- Electrical separation between a transformer's laminated yoke and the steel channel that presses on it. The core is earthed at one point only, so the two must not touch anywhere else.
- Datum: middle of the channel's web, which is 80 high and 690 long. Its edges curve away with an 8 mm radius.
- The yoke is 495 long and overlaps the web by 67 of its height. Its sheets may lie 5 mm to the left or right.
- Two sleeved bolts, 10 mm over the sleeve, cross the joint 80 either side of the middle. Others, M10, pass 265 from the middle.
- Pressure 0.7 MPa, for the life of the unit. Voltage: less than one turn's 3.75 V.
- It goes through varnishing and baking, and sits beside hot coils; insulation is of class 220 °C.
- 1,200 a year, no hardened tools.

A second contact between core and clamp would let a current circulate through the earth strip. The liner prevents that under lasting pressure and heat, so it is aramid board, which suits class 220 and soaks up the varnish.

With under 3.75 V across it, voltage doesn't set the thickness. It is 1 mm, so that a burr on a sheared sheet doesn't reach through to the clamp.

The length is 505: the yoke's 495 and 5 mm at each end for sheets that lie to one side. It ends 7.5 mm short of the outer bolts, so they need no holes. The height is 80, the whole web. Because the channel's edges curve away, its pressing face stops 8 mm inside the liner's edges.

Two 11 mm holes pass the sleeves. The outline is a plain rectangle, which a cheap steel-rule die cuts in one stroke. The liner is symmetrical and can't be fitted the wrong way round.

CAD program (build123d, mm):

```python
"""Clamp liner. Insulates the yoke from the clamp's web."""

from build123d import *

LEG_W = 85
WINDOW_W = 120
LEG_PITCH = LEG_W + WINDOW_W
CORE_W = 2 * LEG_PITCH + LEG_W
CLAMP_H = 80
LINER_T, LINER_L = 1, CORE_W + 10
YOKE_BOLT_X, YOKE_HOLE = 80, 11  # M8 through the yoke beside the centre leg's mitre, 6 kN each (10 N m)

with BuildPart() as liner:
    with BuildSketch(Plane.XZ):
        Rectangle(LINER_L, CLAMP_H)
        with GridLocations(2 * YOKE_BOLT_X, 0, 2, 1):
            Circle(YOKE_HOLE / 2, mode=Mode.SUBTRACT)
    extrude(amount=LINER_T)

result = liner.part
```
